Inside an optical encoder, something must hold the light source and a fixed grating under the turning glass disc, and keep dust off that disc. That is this part.

Datum: motor housing's face, z = 0, and the shaft's axis.
- Three aluminium pillars at 18.5 mm radius, at 45°, 165° and 285°: feet 6.4 mm across up to z = 4.2, then 5 mm. The part is bonded to them.
- Circuit board: 44 mm across, resting on the pillars at z = 14.2.
- LED: 4 mm across, z = 5.8 to 10.3, at 12.8 mm radius and 225°, wired from below.
- Grating: 5 × 5 × 0.6 mm, above the LED, underside at z = 10.5.
- Glass disc: 30 mm, underside at z = 11.5. Its hub is 13 mm across from z = 2.5 to 8 and 18 mm from there up, and is fitted afterwards from above.
- Screw heads below reach z = 3.9. The cover leaves 46 mm across.

It carries only its own few grams, at up to 80 °C. Make 20,000 a year.

LED bore, grating nest and dust wall belong in one piece, so it is moulded in PBT-GF30, which keeps its shape when warm.

A floor of 1.5 mm lies on the pillars' feet. Three bosses rise to z = 9.5, below the disc, with holes of 5.04 mm at their foot; 5.3 mm of length keeps the piece square while the adhesive cures. The board's screws press on the pillars and not on the plastic: the wall, 44.6 mm outside, ends 0.1 mm under the board. Little dust passes that gap.

The hole in the floor is 14 mm and clears the hub's 13 mm neck by 0.5 mm. It is kept this small because dust gets under the floor between the pillars' feet: a 20 mm hole would leave 3.5 mm open all round the neck, or 181 mm² for dust to reach the disc, where this one leaves 21 mm².

One square boss holds the LED in a bore that widens from 4.02 to 4.16 mm, with the grating above it in a nest 0.4 mm deep with 0.04 mm of play. The grating stands 0.2 mm proud and leaves 0.4 to the disc. The boss is 6.9 mm wide at its foot and stays 0.4 mm clear of the hub.

The part in CadQuery (millimetres):

```python
"""Encoder base. Lies on the feet of three pillars. It carries the LED, and the grating in a nest; its wall keeps dust from the disc."""

import math
import cadquery as cq

BRAKE_CLOCK = 15
BOSS_R = 18.5
ENCODER_CLOCK = BRAKE_CLOCK + 30
BASE_D, BASE_WALL, BASE_HOLE, BASE_DRAFT = 44.6, 1.5, 14, 0.7  # the hole clears the hub's neck by 0.5, to keep dust out
FOOT_HIGH = 4.2
PILLAR_D = 5
BASE_HIGH = 14.2
BASE_BOSS_D, BASE_BOSS_TOP, BASE_RIM_GAP = 7.4, 9.5, 0.1
TRACK_R, LED_CLOCK = 12.8, ENCODER_CLOCK + 180
LED_D = 4
LED_BOSS_SIDE = 6.7
LED_BOSS_TOP = 10.5
GRATING_SIDE = 5
NEST_DEEP = 0.4
NEST_PLAY = 0.04


def polar(radius, degrees):
    return radius * math.cos(math.radians(degrees)), radius * math.sin(math.radians(degrees))


def circle_of(radius, count, first=0):
    return [polar(radius, first + 360 * k / count) for k in range(count)]


def lean(high, degrees):
    return high * math.tan(math.radians(degrees))


floor, r, top = FOOT_HIGH + BASE_WALL, BASE_D / 2, BASE_HIGH - BASE_RIM_GAP
slope, boss, hole = lean(top - FOOT_HIGH, BASE_DRAFT), BASE_BOSS_TOP - FOOT_HIGH, PILLAR_D / 2 + 0.02
corner = (r - BASE_WALL + 0.4 - slope, floor)
section = (
    cq.Sketch()
    .polygon([
        (BASE_HOLE / 2, FOOT_HIGH),
        (r, FOOT_HIGH),
        (r - slope, top),
        (r - BASE_WALL + 0.4, top),
        corner,
        (BASE_HOLE / 2 + 0.05, floor),
        (BASE_HOLE / 2, FOOT_HIGH),
    ])
    .vertices(cq.selectors.NearestToPointSelector((*corner, 0)))
    .fillet(0.5)
)
base = cq.Workplane("XZ").placeSketch(section).revolve(360, (0, 0, 0), (0, 1, 0))

pillars = cq.Workplane("XY", origin=(0, 0, FOOT_HIGH)).pushPoints(circle_of(BOSS_R, 3, ENCODER_CLOCK))
base = base.union(pillars.circle(BASE_BOSS_D / 2).extrude(boss, taper=BASE_DRAFT))
base = base.cut(pillars.circle(hole).extrude(boss, taper=-BASE_DRAFT))

led = cq.Plane(origin=(*polar(TRACK_R, LED_CLOCK), FOOT_HIGH), xDir=(*polar(1, LED_CLOCK), 0), normal=(0, 0, 1))
led_boss = cq.Sketch().rect(LED_BOSS_SIDE + 0.2, LED_BOSS_SIDE + 0.2).vertices().fillet(0.8)
base = base.union(
    cq.Workplane(led).placeSketch(led_boss).extrude(LED_BOSS_TOP + NEST_DEEP - FOOT_HIGH, taper=BASE_DRAFT)
)
nest = (
    cq.Workplane(led)
    .workplane(offset=LED_BOSS_TOP - FOOT_HIGH)
    .rect(GRATING_SIDE + NEST_PLAY, GRATING_SIDE + NEST_PLAY)
    .extrude(NEST_DEEP)
)
led_hole = cq.Solid.makeCone(LED_D / 2 + 0.01, LED_D / 2 + 0.08, LED_BOSS_TOP - FOOT_HIGH, pnt=led.origin)
base = base.cut(nest).cut(cq.Workplane(obj=led_hole))

result = base
```
